Four pillars carry the electronics deck, and through it the whole upper body, of an indoor robot. Each stands on a 6 mm steel plate and holds the underside of the 2 mm deck 223 mm above it; both plates have a 6.6 mm hole on the pillar's axis, the deck's edges lie 14 mm from that axis, and another pillar with an M6 thread continues the column above the deck. The worst load on one pillar is about 200 N downward with 10 N sideways, when somebody pushes the figure at the shoulder, and the four lengths must match so that the deck sits flat. Yearly need: 1,200.

Strength hardly matters here: 200 N on a 14 mm rod is 1.3 MPa, and the 10 N side load bends it by only a few MPa. The ends decide the size. Each takes an M6 thread and must seat flat around a 6.6 mm hole. At 14 mm there is 4 mm of metal round the thread and a ring about 3 mm wide to stand on.

Aluminium bar keeps it light and turns quickly. Both ends are faced in the lathe, which makes the four lengths equal, and get a 0.5 mm chamfer.

The threads are blind and 16 mm deep. At the bottom a screw comes up through the plate. At the top a stud passes through the deck into the next pillar, so one joint clamps the deck and carries the column on. Both ends are alike, so the pillar can't be fitted upside down.

The model, in OpenSCAD:

```openscad
// Lower pillar.

$fn = 96;
eps = 0.01;

BASE_T = 6;
BASE_Z = 66;
BASE_TOP = BASE_Z + BASE_T;
PILLAR_D = 14;
DECK_Z = 295;
PITCH = [[3, 0.5], [4, 0.7], [5, 0.8], [6, 1], [8, 1.25]];

PILLAR_THREAD = [6, 16];
LOWER_PILLAR_L = DECK_Z - BASE_TOP;
length = LOWER_PILLAR_L;
edge_chamfer = 0.5;

// The room of a blind thread that goes in along -z, with its tap drill's end.
module tapped_hole(d, depth) {
    pitch = lookup(d, PITCH);
    core = (d - pitch) / 2;
    floor_z = -depth - 4 * pitch;
    rotate_extrude()
        polygon([
            [0, eps], [d / 2, eps], [d / 2, -depth], [core, -depth],
            [core, floor_z], [0, floor_z - 0.6 * core]
        ]);
}

// A round bar that stands on z = 0, with both ends chamfered.
module chamfered_bar(d, h, c) {
    r = d / 2;
    rotate_extrude()
        polygon([
            [0, 0], [r - c, 0], [r, c],
            [r, h - c], [r - c, h], [0, h]
        ]);
}

difference() {
    chamfered_bar(PILLAR_D, length, edge_chamfer);
    translate([0, 0, length])
        tapped_hole(PILLAR_THREAD[0], PILLAR_THREAD[1]);
    rotate([0, 180, 0])
        tapped_hole(PILLAR_THREAD[0], PILLAR_THREAD[1]);
}
```
